Two alike halves form the case for a switch's spring drive, 36 mm wide. Positions are depth from the mounting plate / height from the cross shaft, in mm.

- Cross shaft: journals up to 16.1 diameter on both sides, at 32.5/0.
- Pinion: axis runs forward on the case's middle plane. Journal 14 diameter, between a 25 diameter collar with its front at 47.4 and dogs from 50.15.
- Anchor pins: two, 4 diameter, pointing forward at heights ±45.5 from depth 44.5. A lid shares their load, 405 N each.
- Rubber pads: two, 10 thick, tapering from 12 to 9 wide, centred 21 from the shaft. Their narrow faces stop a 4 thick vane 22.5° either side of straight back, up to 3.4 J.
- Lid: closes over the front from depth 41; 57.5 half height inside. Diagonal screws at ±12.2, 14.2 off the middle.
- Slides: two in the lid, one above the shaft and one below, 31 wide, with their backs at 68.3. The case keeps their edges from moving back.
- Mounting foot: 2 thick, on the right side. Two 3.5 tapping screws at 14/-27 and 14/-50 hold it and join the halves.
- M5 tie rods: 46/±37.
- Poles: register at 32.5/±27, with a 4.8 diameter peg above the shaft and a 5 diameter hole below.
- Quantity: 40,000 a year.

The pinion has a collar on one side of its bearing and dogs on the other, so it can't be pushed through a whole wall. I split the case on the pinion's axis. The two halves close round the journal, and a bulkhead 2.6 mm thick there holds the pinion both ways.

The halves are alike, moulded in PA6-GF30 V0 with 2 mm main walls, so one mould makes all 40,000. Each has 4.1 mm screw holes above the shaft and 2.9 mm pilots below. With one half turned over, clearance hole meets pilot.

The pads sit in dovetailed cradles, which hold them without glue. Ribs tie the cradles to the back wall, the end wall and a screw boss, because the vane's blow would bend a free-standing rib.

The anchor pins stand in seats 5.6 mm deep, split between the halves, with a 0.8 mm lead-in for when the lid brings the pins down blind. The front steps in to a half height of 57.3 mm, which fits inside the lid.

The model, in CadQuery:

```python
"""Case half."""

import math

import cadquery as cq

PITCH = 36
WALL, DRAFT, PLAY, ROUND = 2, 0.5, 0.2, 0.6
SIDE = PITCH / 2
INNER = SIDE - WALL
SHAFT_DEPTH = 32.5
BEARING_D = 16.1
DOWELS, DOWEL_LENGTH = [(SHAFT_DEPTH, 27, 5), (68, 15, 7)], 1.2  # depth, height, diameter
TIE = (46, 37)
TIE_HOLE = 5.4
TIE_TUBE = 10.4
THROW = 45
CASE_BACK, CASE_END, SEAM, NOSE, BULKHEAD = 3, 59.5, 41, 50, 46.5
NOSE_END = CASE_END - WALL - PLAY
CASE_WINDOW, CASE_WINDOW_WIDTH = (8, 20, -61, -56), 10
SEAM_NOTCHES, SEAM_NOTCH_HALF = [(24, 28, 58.5, 61), (33, 38, 58.5, 61)], 2.5
CASE_BEARING_END, CASE_SCREWS = 14.1, [(14, 27), (14, 50)]
RAIL, RAIL_HEIGHTS = (13.3, 15.6), (25, 39)
LID_SCREW = (14.2, 12.2)
TOGGLE_DEPTH = 58.5
ANCHOR = 45.5
ANCHOR_D = 4
ANCHOR_LENGTH = 28
ANCHOR_LEAD = 0.8
PINION_D = 25
PINION_JOURNAL = 14
THRUST_FACE = 47.4
VANE = 4
BUFFER = [(16.5, VANE / 2), (25.5, VANE / 2), (27, 12), (15, 12)]
CRADLE = [(13, 29, 6, 13), (13, 36.3, 12, 14.5), (13, 15, 13, 54.6), (24.5, 30.3, 13, 16), (26.5, 28.5, 20, 52)]
SLIDE_BACK = 68.3


def rect(x0, x1, y0, y1, start, end):
    """A rectangle extruded along Z from start to end, narrowing by the draft angle."""
    return (
        cq.Workplane("XY", origin=((x0 + x1) / 2, (y0 + y1) / 2, start))
        .rect(x1 - x0, y1 - y0)
        .extrude(end - start, taper=DRAFT)
    )


def disc(diameter, centres, start, end, angle=DRAFT, on="XY"):
    """Circles extruded along the plane's normal from start to end, narrowing by the angle."""
    return (
        cq.Workplane(on)
        .workplane(offset=start)
        .pushPoints(centres)
        .circle(diameter / 2)
        .extrude(end - start, taper=angle)
    )


def twice(part):
    return part.union(part.mirror("XZ"))


def round_shaft(part, angle):
    return part.rotate((0, 0, 0), (0, 0, 1), angle).translate((SHAFT_DEPTH, 0, 0))


def case_body():
    return rect(CASE_BACK, SEAM, -CASE_END, CASE_END, 0, SIDE).union(
        rect(SHAFT_DEPTH, NOSE, -NOSE_END, NOSE_END, 0, SIDE)
    )


def room():
    """A drafted hollow with rounded corners."""
    end, nose_end = CASE_END - WALL, NOSE_END - WALL
    return (
        rect(CASE_BACK + WALL, SEAM - WALL, -end, end, 0, INNER)
        .union(rect(SHAFT_DEPTH, BULKHEAD, -nose_end, nose_end, 0, INNER))
        .edges("not <Z")
        .fillet(ROUND)
    )


anchor_end = TOGGLE_DEPTH - ANCHOR_LENGTH / 2 - 0.1
case = case_body().edges(">Z").filter(lambda e: e.Center().x < SEAM - 1).fillet(1)
case = case.cut(room())

# shaft bearing, and the peg and hole by which a module sits on the next
depth, height, diameter = DOWELS[0]
case = (
    case.union(disc(BEARING_D + 2 * WALL, [(SHAFT_DEPTH, 0)], INNER, CASE_BEARING_END))
    .cut(disc(BEARING_D + 0.1, [(SHAFT_DEPTH, 0)], CASE_BEARING_END, SIDE))
    .union(disc(diameter - PLAY, [(depth, -height)], SIDE, SIDE + DOWEL_LENGTH))
    .cut(disc(diameter, [(depth, height)], SIDE, INNER))
)

tie_tube = disc(TIE_TUBE - 1, [TIE], INNER, 0).intersect(rect(0, NOSE - 1, 0, CASE_END, INNER, 0))
case = case.union(twice(tie_tube)).cut(twice(disc(TIE_HOLE + 0.1, [TIE], 0, SIDE)))

# dovetailed cradles for the buffers, tied to the back wall, the end wall and a screw boss
for box in CRADLE:
    case = case.union(twice(round_shaft(rect(*box, INNER, 0), 180 + THROW / 2)))
buffer = (
    cq.Workplane("XY")
    .polyline(BUFFER)
    .close()
    .offset2D(INNER * math.tan(math.radians(DRAFT)), "intersection")
    .extrude(INNER, taper=DRAFT)
)
case = (
    case.cut(twice(round_shaft(buffer, 180 + THROW / 2)))
    .union(twice(disc(7.5, CASE_SCREWS, INNER, 0)))
    .cut(disc(4.1, CASE_SCREWS, 0, SIDE))
    .cut(disc(2.9, [(x, -y) for x, y in CASE_SCREWS], 0, SIDE))
)

# bulkhead: the pinion's bearing and thrust faces, seats for the anchor pins and the lid's insert
anchors = [(ANCHOR, 0), (-ANCHOR, 0)]
case = (
    case.union(twice(rect(anchor_end - 1.5, BULKHEAD + 1, TIE[1] + 3, NOSE_END - 1, INNER, 0)))
    .cut(twice(rect(anchor_end, NOSE - WALL, ANCHOR - WALL, NOSE_END - WALL, SIDE, ANCHOR_D)))
    .union(rect(NOSE - 7, BULKHEAD + 1, -LID_SCREW[1] - 3.5, -LID_SCREW[1] + 3.5, INNER, LID_SCREW[0] - 3.5))
    .cut(disc(PINION_JOURNAL + PLAY, [(0, 0)], BULKHEAD - 1, NOSE, 0, "YZ"))
    .cut(disc(PINION_D + 1, [(0, 0)], BULKHEAD - 1, THRUST_FACE, 0, "YZ"))
    .cut(disc(ANCHOR_D + 0.05, anchors, anchor_end, NOSE, 0, "YZ"))
    .cut(disc(ANCHOR_D + 2 * ANCHOR_LEAD, anchors, NOSE, NOSE - ANCHOR_LEAD, 45, "YZ"))
    .cut(disc(3.5, [(-LID_SCREW[1], LID_SCREW[0])], NOSE, NOSE - 7, 0, "YZ"))
    .union(twice(rect(NOSE - 1, SLIDE_BACK - PLAY, *RAIL_HEIGHTS, *RAIL)))
    .cut(rect(*CASE_WINDOW, 0, CASE_WINDOW_WIDTH))
)
for notch in SEAM_NOTCHES:
    case = case.cut(twice(rect(*notch, 0, SEAM_NOTCH_HALF)))

result = case
```
